- Yearly need: 1,320,000 pieces, 110 in each servo motor's rotor core, which is 55 mm long.
- They form two half cores on one shaft, 28 mm across, with a single straight groove 3 wide and 1.5 deep.
- Each half carries ten magnets on its outside: inner radius 26.62, each spanning 33.4°. The front row must stand 3° round from the rear row, using one kind of sheet.
- The sheets close the magnets' flux from pole to pole.
- Peak torque 19.3 N m, speed up to 2000 rpm. Low inertia is wanted.
- Each half core must be handled as one piece before it goes on the shaft.

Over a million flat pieces a year means a progressive die, in 0.5 mm M400-50A. The outside is 53.2 mm and the bore 27.95 mm, a press fit on the shaft.

The 3° comes from the key. It lies 1.5° off a pole's middle, so a half core that is turned over before pressing stands 1.5° the other way. At the peak each sheet's key takes 19.3 / 0.014 / 110 = 12.5 N, about 30 MPa on its flank.

Ten holes of 7 mm on a 40 mm circle take about 160 g out of the core. They sit under the middles of the poles, where the flux parts to both sides, and leave the full depth of iron between poles. Small ribs, 1 mm wide and 0.6 high, stand in the 1.2 mm gaps between magnets and locate them. Five half-sheared dimples, 0.3 mm high, lock each sheet into the next.

The part in OpenSCAD (millimetres):

```openscad
// Rotor lamination. One sheet of the rotor core, with lightening holes, interlock dimples and a small rib between each two magnets.
//
// Its key lies half the skew off a pole, so the pack that goes on turned over stands the whole skew from the other

$fn = 180;

SHEET_T = 0.5;
DIMPLE_D = 1.5;
DIMPLE_H = 0.3;
DIMPLE_TIGHT = 0.02;
POLES = 10;
CORE_D = 53.2;
CORE_SEAT_D = 28;
CORE_TIGHT = 0.05;
SKEW = 3;
CORE_HOLE_D = 7;
CORE_HOLE_CIRCLE = 40;
CORE_RIB_W = 1;
CORE_RIB_H = 0.6;
CORE_KEY_W = 3;
CORE_KEY_H = 1.2;
CORE_KEY_PLAY = 0.06;
ROTOR_DIMPLE_R = 16.5;
eps = 0.01;

module around(r, count, start = 0) {
    for (k = [0 : count - 1])
        rotate(start + 360 / count * k) translate([r, 0]) children();
}

module rounded_rectangle(size, r) {
    offset(r = r) square([size[0] - 2 * r, size[1] - 2 * r], center = true);
}

module sheet() {
    difference() {
        union() {
            circle(d = CORE_D);
            around(CORE_D / 2, POLES, 180 / POLES)
                square([2 * CORE_RIB_H, CORE_RIB_W], center = true);
        }
        around(CORE_HOLE_CIRCLE / 2, POLES) circle(d = CORE_HOLE_D);
        circle(d = CORE_SEAT_D - CORE_TIGHT);
    }
    around(CORE_SEAT_D / 2, 1, -SKEW / 2)
        rounded_rectangle([2 * CORE_KEY_H, CORE_KEY_W - CORE_KEY_PLAY], 0.3);
}

module rotor_dimples() {
    around(ROTOR_DIMPLE_R, POLES / 2, 180 / POLES) children();
}

difference() {
    union() {
        linear_extrude(SHEET_T) sheet();
        rotor_dimples() cylinder(d = DIMPLE_D, h = SHEET_T + DIMPLE_H);
    }
    rotor_dimples()
        translate([0, 0, -eps]) cylinder(d = DIMPLE_D - DIMPLE_TIGHT, h = DIMPLE_H + eps);
}
```
